- The core of a robot's left hand. It joins two fingers and a thumb to the wrist.
- Datum: the wrist's output face; fingers point to −z, the gripping side is +x.
- Wrist output: 38 diameter, four M3 threads on a 28 circle at 45°. Wires come out of its middle.
- Two finger actuators: flat faces at x = −5, bodies behind that, centred on y = ±15, from z = −47 to −22. Each has two M2.5 screws, at z = −33 and −26, that reach 3.5 mm past the face.
- Thumb actuator: flat face at x = 5, body in front, y = −12 to 13, z = −32 to −12; M2.5 screws at y = −1 and −8, z = −22.
- A 3 mm cover behind lies on the face x = −24, with two M3 screws at y = ±20, z = −3 that reach 5 mm in.
- A plate at the finger end lies on the face z = −37, with two M3 screws at x = 0, y = ±25 that reach 4.5 mm in.
- A palm camera is glued to the face x = 5, on 10 × 10 mm centred on y = −24, z = −31.
- Load: 5 kg, 90 mm from the datum; 24 N m peak twist.
- 20 a year, indoors.

The actuators' faces are 10 mm apart, back to back, which suggests the shape: a 10 mm web with the fingers behind it and the thumb in front. A 50 × 62 × 6 mm plate across its top bolts to the wrist.

The four M3 heads sit in the plate at x = ±9.9. Their counterbores leave 13.4 mm between them, so the web passes with room to spare. The actuators' holes are tapped right through the web, which is simpler than blind M2.5 threads. The two patterns miss each other by 8 mm between centres.

A 14 mm hole down the middle, 16 deep, lets the wires out to both sides of the web. It also takes metal from the web's root, but 49 N × 84 mm on 48 × 10² / 6 = 800 mm³ is only 5 MPa. The 24 N m twist asks more: 12 N m on each 24 × 10 mm leg beside the hole is 12,000 / (0.256 × 24 × 10²), about 20 MPa of shear, still little. The web's strength decides nothing here; the threads and faces do. At the wrist, friction holds the twist: 24 N m / (4 × 14 mm) is 430 N a screw, which takes 2.9 kN of clamping at a friction of 0.15. An M3 of class 12.9 gives about 3.3 kN at 2 N m, so those four are set with a torque wrench. I mill it from 7075-T6, whose threads hold well at M2.5.

CAD program (CadQuery, mm):

```python
"""Left palm."""

import cadquery as cq

KNUCKLE = (-14, 15, -58)
SWIVEL = (14, 24, -22)
COVER = 3  # wall of a printed cover
PITCH = {2: 0.4, 2.5: 0.45, 3: 0.5, 4: 0.7, 5: 0.8, 6: 1.0, 8: 1.25}
CLEARANCE = {2: 2.4, 2.5: 2.9, 3: 3.4, 4: 4.5, 5: 5.5, 6: 6.6}
COUNTERBORE = {2: 4.4, 2.5: 5.2, 3: 6.4, 4: 8.2, 5: 9.6, 6: 11}
ROLL_OUTPUT_PCD = 28


def tap(plane, origin, points, d, length, grip):
    """Blind tapped holes, with the tap drill running on."""
    pitch = PITCH[d]
    depth = length - grip + 2 * pitch
    start = cq.Workplane(plane, origin=origin).pushPoints(points)
    thread = start.circle(d / 2).extrude(depth)
    drill = start.circle((d - pitch) / 2).extrude(depth + 2 * pitch)
    return thread.union(drill)


DIGIT_SCREWS = (25, 32)
PALM_END = -37


def make_palm():
    plate = (
        cq.Workplane("XY")
        .box(50, 62, 6, centered=False)
        .translate((-24, -31, -6))
        .edges("|Z")
        .fillet(6)
    )
    web = cq.Workplane("XY", origin=(0, 0, -6)).rect(10, 62).extrude(PALM_END + 6)
    palm = plate.union(web)
    palm = palm.cut(cq.Workplane("XY").circle(7).extrude(-16))

    # Clearance holes, counterbored for the heads
    roll_clearance = (
        cq.Workplane("XY")
        .polarArray(ROLL_OUTPUT_PCD / 2, 45, 360, 4)
        .circle(CLEARANCE[3] / 2)
        .extrude(-6)
    )
    roll_heads = (
        cq.Workplane("XY", origin=(0, 0, -6))
        .polarArray(ROLL_OUTPUT_PCD / 2, 45, 360, 4)
        .circle(COUNTERBORE[3] / 2)
        .extrude(3)
    )
    palm = palm.cut(roll_clearance).cut(roll_heads)

    # Tapped holes through the web for the knuckles and the swivel
    digit_points = [(s * KNUCKLE[1], KNUCKLE[2] + z) for s in (1, -1) for z in DIGIT_SCREWS]
    digit_points += [(SWIVEL[1] - z, SWIVEL[2]) for z in DIGIT_SCREWS]
    palm = palm.cut(
        cq.Workplane("YZ", origin=(-5, 0, 0)).pushPoints(digit_points).circle(2.5 / 2).extrude(10)
    )

    # Palm plate and hand cover screws
    palm = palm.cut(tap("XY", (0, 0, PALM_END), [(0, 25), (0, -25)], 3, 8, 3.5))
    palm = palm.cut(tap("YZ", (-24, 0, 0), [(20, -3), (-20, -3)], 3, 8, COVER))
    return palm


result = make_palm()
```
